We need the left side panel of an indoor carrier, 200 a year, to be taken off often for service by one person. Positions are from the drive axle and the floor.

The panel rests against a frame rail and a sill whose outer faces are in one plane. The rail has M4 threads at 323 mm height, 276 and 213 mm ahead and 217 and 300 mm behind. The sill has two at 67.5 mm, 276 mm ahead and 300 mm behind. Neighbours are a trim up to 64.75 mm, the deck from 335.65 mm, the front shell 312.5 mm ahead and the rear cover 318.5 mm behind. A tab of the front band fills the top front corner, down to 327.65 mm and back to 294.5 mm ahead. A scanner looks out between 197 and 229 mm, and needs an open view from the front edge back to 125 mm ahead at the bottom and 140 mm at the top. A 22 mm emergency stop button sits 230 mm ahead, at 275 mm.

Rail and sill share one plane, so the panel can stay flat: one laser-cut blank of 3.04 mm aluminium, powder coated, with no bends. It weighs about 1.3 kg, easy to hold with one hand.

For quick service the two lower holes are slots, open at the bottom edge. Leaned outward to pass the deck's edge, the panel drops over its lower screws and stands there while the four upper ones go in. To take it off, the lower screws are only loosened.

The scanner's view is a notch from the front edge, 32 mm high, with a slanted end. It leaves the panel's front as two tongues, and each has screws near its tip: two above, one below.

The edges leave seams of about 0.5 mm to trim, deck, shell and cover. A small step at the top front corner, 18 x 8 mm, makes room for the band's tab. The stop button's hole is 22.3 mm.

The part in build123d (millimetres):

```python
"""Left panel, lying flat: x runs rearward from the drive axle (ahead is negative), y up from the floor; z = 0 is the inner face."""

from math import radians, tan
from build123d import *

THICK = 3.04
PLATE = 6.35
TUBE = 25.4
CLEAR = {3: 3.4, 4: 4.5, 5: 5.5, 6: 6.6, 8: 9}
SEAM_FRONT, SEAM_REAR, SEAM = -312, 318, 0.5
TRIM_Z1 = 65
SLOT_Z0 = 197
SLOT_Z1 = 229
DECK_Z1 = 342
DECK_Z0 = DECK_Z1 - PLATE
SKIN_Z1 = DECK_Z0 - SEAM
SLOT_END, SLOT_SLANT = -140, 25
NOTCH_L, NOTCH_H = 18, 8
PANEL_SCREWS_TOP, PANEL_SCREWS_LOW, PANEL_SCREW_LOW_Z = (-276, -213, 217, 300), (-276, 300), 67.5
BEZEL_Y = 135
BEZEL_Z = 241
BEZEL_L = 336
BEZEL_H = 132
BEZEL_CUT = 20
STOP_HOLE = 22
SIDE_STOP = (-230, 275)  # x and y of the stop button, within reach from the front
FRAME_Z = DECK_Z0 - TUBE / 2


def slant_y(z):
    """The slanted end of the scanner slot."""
    return SLOT_END + (SLOT_Z1 - z) * tan(radians(SLOT_SLANT))


def bezel_outline(grow=0):
    """The opening for the controls in the right panel; this panel has none."""
    with BuildSketch() as outline:
        Rectangle(BEZEL_L, BEZEL_H)
        chamfer([v for v in outline.vertices() if v.X * v.Y < 0], BEZEL_CUT)
        fillet(outline.vertices(), 1.5)
        if grow:
            offset(amount=grow)
    return outline.sketch


with_bezel = False

z0, notch_z = TRIM_Z1 + SEAM / 2, SKIN_Z1 - NOTCH_H
with BuildPart() as panel:
    with BuildSketch():
        Polygon((SEAM_FRONT, z0), (SEAM_REAR, z0), (SEAM_REAR, SKIN_Z1), (SEAM_FRONT + NOTCH_L, SKIN_Z1), (SEAM_FRONT + NOTCH_L, notch_z), (SEAM_FRONT, notch_z),
                (SEAM_FRONT, SLOT_Z1), (SLOT_END, SLOT_Z1), (slant_y(SLOT_Z0), SLOT_Z0), (SEAM_FRONT, SLOT_Z0), align=None)
        with Locations(*[(y, FRAME_Z) for y in PANEL_SCREWS_TOP]):
            Circle(CLEAR[4] / 2, mode=Mode.SUBTRACT)
        with Locations(*[(y, PANEL_SCREW_LOW_Z - 5) for y in PANEL_SCREWS_LOW]):  # open slots, which drop over the lower screws
            SlotCenterToCenter(10, CLEAR[4], 90, mode=Mode.SUBTRACT)
        if with_bezel:
            with Locations((BEZEL_Y, BEZEL_Z)):
                add(mirror(bezel_outline(0.3), Plane.YZ, mode=Mode.PRIVATE), mode=Mode.SUBTRACT)
        else:
            with Locations(SIDE_STOP):
                Circle((STOP_HOLE + 0.3) / 2, mode=Mode.SUBTRACT)
    extrude(amount=THICK)

result = panel.part
```
